- Closes the output end of a small spur gearbox and carries the wheel shaft's main bearing. 8,000 a year.
- Datum: centre of the outer face; depths run inward, y up, x to the right seen from outside.
- Bearing bush, 8 mm outside and 8 mm long, at (0, −7), from 3.5 mm deep to 4.5 mm outside the face.
- Two 3 mm gear pins at (8.65, 1.32) and (0.70, 5.54), ending 1.7 mm deep. They must not work out.
- Three pillars with M2 threads at radius 15 mm, at 90°, 210° and 330°, ending 3.5 mm deep.
- Sleeve, 37 mm outside, 36 mm inside.
- A mounting bracket takes six M3 screws on a 31 mm circle and lies flat on the face. It has a 12.6 mm wide slot round the bearing, with one end centred on the bush's axis.
- The gear on the second pin ends 9.9 mm deep. It must never reach the output gear, 18.6 mm across on the bush's axis, which fills depths 4.2 to 9.2 mm.
- Loads: 15 N at the wheel, 25 mm outside; 116 N from the last gear mesh.

A bearing boss outside, a stop inside and sunk screw seats make this a zinc die casting. All holes are then cut from the inside in one set-up, so bush and pins keep their centre distances.

The outer boss is 12 mm across and 4.5 mm high. With the 3.5 mm plate it holds the bush over its full 8 mm, in a wall of about 1.9 mm. The fillet at its root is only 0.2 mm: at the face it is 12.4 mm across and clears the edge of the bracket's slot by 0.1 mm a side. A 0.35 mm fillet would be 12.68 mm across and overlap that edge by 0.04 mm a side, and a bracket 0.1 mm off centre would ride up 0.03 mm.

The pin holes are blind and leave a 0.8 mm floor, so a pin can't walk out. Round the second pin a boss reaches 9.75 mm deep. It leaves its gear 0.15 mm of float and stops it 0.55 mm short of the output gear.

A 35.8 mm spigot centres the sleeve, and a 1 mm lip covers its end. The M2 heads sit 0.15 mm under the face, so they don't lift the bracket. The M3 threads are cut straight into the zinc.

The part in OpenSCAD (millimetres):

```openscad
// Front plate. z = 0 is the outer face and z runs outward, so depths are negative.

$fn = 96;
eps = 0.01;

M2_HOLE = 2.2;
HEAD_SINK = 0.15;
FLAT_HEAD = [3.8, 1.2];  // M2, across and high, ISO 7046
GEARBOX_D = 37;
GEARBOX_L = 22;
SHAFT_OFFSET = 7;
MOUNT_CIRCLE = 31;
MOUNT_SCREWS = 6;
BOSS_D = 12;
BOSS_H = 4.5;
BOSS_DRAFT = 1.5;
BOSS_FILLET = 0.2;  // small, so that it clears the bracket's slot
SLEEVE_T = 0.5;
PLATE_LIP = 1;
FRONT_T = 3.5;
SLEEVE_PLAY = 0.2;
PILLAR_R = 15;
PILLAR_ANGLES = [90, 210, 330];
PIN_D = 3;
PIN_FLOOR = 0.8;
STOP_BOSS_D = 5;
GEAR_FLOAT = 0.15;
FRONT_BUSH = [6, 8, 8];
MODULE = 0.5;
MOTOR_TEETH = 10;  // 10:25, 12:24, 12:24, 12:36 = 1:30
PINION_TEETH = 12;
OUTPUT_TEETH = 36;
FIRST_TEETH = 25;
MIDDLE_TEETH = 24;
WHEEL_W = 2.4;
SHORT_PINION = 3.3;
CLUSTER_Z = [-18.7, -15.6, -12.45];
PIN_B_ANGLE = 152;  // seen from pin A
SPIGOT_D = GEARBOX_D - 2 * SLEEVE_T - SLEEVE_PLAY;

function polar(radius, angle, centre = [0, 0]) = centre + radius * [cos(angle), sin(angle)];

// Diameter of the 90 degree seat that takes a flat head flush, or so much deeper.
function countersink(d, sink = 0) = d + 2 * (FLAT_HEAD[1] + sink);

function centre_distance(a, b) = MODULE * (a + b) / 2;

OUTPUT_AT = [0, -SHAFT_OFFSET];
FIRST_CENTRES = centre_distance(MOTOR_TEETH, FIRST_TEETH);
LAST_CENTRES = centre_distance(PINION_TEETH, OUTPUT_TEETH);
PIN_A = polar(FIRST_CENTRES, asin((pow(LAST_CENTRES, 2) - pow(FIRST_CENTRES, 2) - pow(SHAFT_OFFSET, 2)) / (2 * FIRST_CENTRES * SHAFT_OFFSET)));
PIN_B = polar(centre_distance(PINION_TEETH, MIDDLE_TEETH), PIN_B_ANGLE, PIN_A);
MOUNT_HOLES = [for (k = [0 : MOUNT_SCREWS - 1]) polar(MOUNT_CIRCLE / 2, 360 * k / MOUNT_SCREWS)];
PILLARS = [for (a = PILLAR_ANGLES) polar(PILLAR_R, a)];

// Seats that the die forms for flat heads, so that these lie under the face.
module cast_countersinks(d, places) {
    rim = countersink(d, HEAD_SINK) / 2;
    depth = rim - d / 4;
    for (p = places)
        translate([p[0], p[1], -depth])
            cylinder(h = depth + eps, r1 = d / 4, r2 = rim + eps);
}

// Drafted boss with a fillet at its foot, rooted in the plate.
module output_boss() {
    r = BOSS_D / 2;
    fillet_x = r + BOSS_FILLET / cos(BOSS_DRAFT) - BOSS_FILLET * tan(BOSS_DRAFT);
    steps = 8;
    rotate_extrude()
        polygon(concat(
            [[0, -PLATE_LIP], [fillet_x, -PLATE_LIP]],
            [for (i = [0 : steps])
                polar(BOSS_FILLET, 270 - (90 - BOSS_DRAFT) * i / steps, [fillet_x, BOSS_FILLET])],
            [[r - BOSS_H * tan(BOSS_DRAFT), BOSS_H], [0, BOSS_H]]
        ));
}

module front_plate_casting() {
    lip = GEARBOX_D / 2;
    spigot = SPIGOT_D / 2;
    boss_end = CLUSTER_Z[1] + WHEEL_W + SHORT_PINION + GEAR_FLOAT;
    difference() {
        union() {
            rotate_extrude($fn = 180)
                polygon([
                    [0, 0], [lip - 0.03, 0], [lip, -PLATE_LIP], [spigot, -PLATE_LIP],
                    [spigot - 0.06, 0.4 - FRONT_T], [spigot - 0.45, -FRONT_T], [0, -FRONT_T]
                ]);
            translate(OUTPUT_AT)
                output_boss();
            // stops the second gear 0.55 short of the output gear, whose teeth its pinion overlaps in plan
            translate([PIN_B[0], PIN_B[1], boss_end])
                cylinder(h = -FRONT_T - boss_end + eps, r1 = STOP_BOSS_D / 2, r2 = STOP_BOSS_D / 2 + 0.2);
        }
        cast_countersinks(2, PILLARS);
    }
}

module through_hole(r) {
    translate([0, 0, -FRONT_T - 1])
        cylinder(h = FRONT_T + BOSS_H + 2, r = r);
}

difference() {
    front_plate_casting();

    translate(OUTPUT_AT) {
        through_hole(FRONT_BUSH[1] / 2);
        translate([0, 0, -FRONT_T - eps])
            cylinder(h = 0.3 + eps, r1 = FRONT_BUSH[1] / 2 + 0.3 + eps, r2 = FRONT_BUSH[1] / 2);
    }

    // blind, so that a pin can't walk out
    for (p = [PIN_A, PIN_B])
        translate([p[0], p[1], -PIN_FLOOR - GEARBOX_L])
            cylinder(h = GEARBOX_L, d = PIN_D + 0.05);

    // M3
    for (p = MOUNT_HOLES)
        translate(p)
            through_hole(1.5);

    for (p = PILLARS)
        translate(p)
            through_hole(M2_HOLE / 2);
}
```
